- Leads gas from a vacuum chamber to a burst disc of 19 mm bore, aimed 40° upward and to the rear so that it blows clear of people at the front. Its mouth is 1.25 m above the floor, so the jet reaches head height 0.4 m out: that side is kept clear of people while gas is connected.
- Datum: the upright shell's axis, at 144 mm above the shell's lower end, where the tube's axis crosses it. The shell is 304L, 203 outside, 196 inside.
- Outer end: a 304L flange 70 across and 12.7 thick, with a socket 38.3 across and 6.7 deep in its back, round a 35 hole. Its reach is free.
- Six M6 bolts on a 58.7 circle, one of them uppermost, project 8 behind the flange; 5.2 mm nuts go in sideways.
- Straight below is a level port, also at 144, whose flanges are 114 across and reach 172.5 from the axis.
- Air outside at 0.1 MPa, high vacuum inside, 150 °C bakes.
- Yearly need: 40.

A relief line must not throttle the disc it feeds. The 35 mm bore has (35/19)² = 3.4 times the disc's area.

The tube is 38 x 1.5 in 304L, a stock size that enters the 38.3 socket without turning, and it welds to shell and flange of the same steel. Air pressure hardly matters: 2.2 x 193,000 x (1.5/38)³ = 26 MPa to buckle it elastically, and the wall yields before that, at 170 x 1.5/19 = 13 MPa, still 130 times the load.

The flange face is set 206 mm out along the tilted axis. The tight place is the uppermost bolt, where the flange leans toward the shell: 36 mm lie between them, and 28 remain behind the bolt's end for the nut. On the underside, bolts and nuts stay over 35 mm above the level port's flange.

The inner end is milled to the 196 bore at 40°, so the tube is 56 mm long on top and 88 underneath. It ends flush inside, where the weld leaves no pocket that traps gas.

The part in build123d (millimetres):

```python
"""Tilted tube.

The origin is the centre of the flange's sealing face, with z outward along the tube and +y on its upper side.
The brief's datum, on the shell's axis, is at z = -206.
"""

from collections import namedtuple
from build123d import *

CF = namedtuple("CF", "od thick holes hole circle bolt length recess knife gasket tube wall")
CF40 = CF(70, 12.7, 6, 6.7, 58.7, 6, 35, 48.3, 41.9, 39, 38, 1.5)
CF63 = CF(114, 17.5, 8, 8.4, 92.2, 8, 50, 82.5, 77.2, 63.7, 70, 2)
CF160 = CF(203, 22, 20, 8.4, 181, 8, 55, 171.4, 166.1, 152.5, 154, 2)
WELD_LIP = 6
SHELL_D = 203
SHELL_L = 300
SHELL_WALL = 3.5
SHELL_BORE = SHELL_D - 2 * SHELL_WALL
CENTRE_H = 144
SMALL_STEP = 106
REACH = 155
REAR_REACH = 151
TILT = 40
TILT_REACH = 206
Port = namedtuple("Port", "cf azimuth height tilt reach")
PORTS = {
    "window": Port(CF160, -45, CENTRE_H, 0, REACH),
    "rear": Port(CF160, 135, CENTRE_H, 0, REAR_REACH),
    "front": Port(CF63, -135, CENTRE_H, 0, REACH),
    "back": Port(CF63, 45, CENTRE_H, 0, REACH),
    "valve": Port(CF40, -135, CENTRE_H + SMALL_STEP, 0, REACH),
    "gauge": Port(CF40, -135, CENTRE_H - SMALL_STEP, 0, REACH),
    "tilted": Port(CF40, 45, CENTRE_H, TILT, TILT_REACH),
}


def tube_bore(cf):
    return cf.tube - 2 * cf.wall


port = PORTS["tilted"]

with BuildPart() as part:
    with BuildSketch(Plane.XY.offset(-WELD_LIP)):
        Circle(port.cf.tube / 2)
        Circle(tube_bore(port.cf) / 2, mode=Mode.SUBTRACT)
    extrude(amount=WELD_LIP - port.reach)
    with Locations((0, 0, -port.reach)):
        Cylinder(SHELL_BORE / 2, SHELL_L, rotation=(port.tilt - 90, 0, 0), mode=Mode.SUBTRACT)

result = part.part
```
